- The fixed journal in each pivot of a gliding chair; a link swings on it.
- Datum: the flat edge of an aluminium tube, 14 mm high, with an 8.5 mm hole. Its corners have a 1 mm radius, so 12 mm of the height is flat. The part stands on it, and an M8 bolt clamps both with about 7.5 kN.
- A plastic bush in the link turns on the part: bore 12 mm, 9 mm long over its flange, flange 20 mm across towards the tube.
- Beyond the bush, an M8 washer of 16 mm outside diameter closes the pivot.
- The link's face is flush with the back of the 1 mm flange and must stay at least 16 mm from the tube.
- The welded frames vary in width, so the bush needs 1 to 2 mm of end play.
- Load: 555 N across the axis, reversing slowly, and up to 750 N at the end of travel; no grease, outdoors.
- Eight a chair: 160,000 a year.

One turned piece both sets the gap and carries the bush. I use thick 6061-T6 tube. A hard-anodised surface suits a dry plastic bush and doesn't rust.

The collar is 18 mm across and 18 mm long. With the flange it keeps the link at least 19 mm from the tube. The journal is 11.9 mm across, which gives 0.1 mm of running play, and 10.5 mm long, so the 9 mm bush has 1.5 mm of end play while the washer clamps only the metal.

The bore is 8.4 mm. The tightest place is the journal's end face, where a 0.3 mm chamfer leaves 45 mm²: 7,500 / 45 = 167 MPa, below this alloy's yield of about 240.

The link's load acts about 23 mm from the tube and tilts the spacer with up to 750 × 23 = 17 Nm. The collar rests on the 12 mm flat, so it would tip over only at 7,500 × 6 = 45 Nm. One side starts to lift much sooner: the contact has an area of about 142 mm² and a section modulus of about 326 mm³, which gives 7,500 × 326 / 142 = 17 Nm. So the joint stays shut under 555 N (13 Nm), but at 750 N it is on the point of opening, with no margin against a slight gap and 2.6 times against tipping.

CAD program (CadQuery, mm):

```python
"""Pivot spacer. The collar stands on the tube's edge at z = 0."""

import cadquery as cq

BUSH_BORE = 12
BUSH_L = 8
FLANGE_T = 1
COLLAR_D, COLLAR_L = 18, 18  # of the pivot spacer; it leaves room for a finger on each side of the link
JOURNAL_D, SPACER_BORE, SPACER_CHAMFER = BUSH_BORE - 0.1, 8.4, 0.3  # the bolt clamps the spacer, and the bush turns on its journal
END_PLAY = 0.5  # at each flange, and twice that at the washer; it takes up the width of the welded base
JOURNAL_L = FLANGE_T + BUSH_L + 3 * END_PLAY

spacer = (
    cq.Workplane("XY")
    .circle(COLLAR_D / 2)
    .extrude(COLLAR_L)
    .faces(">Z")
    .workplane()
    .circle(JOURNAL_D / 2)
    .extrude(JOURNAL_L)
    .faces(">Z")
    .edges()
    .chamfer(SPACER_CHAMFER)
    .faces(">Z")
    .workplane()
    .hole(SPACER_BORE)
)

result = spacer
```
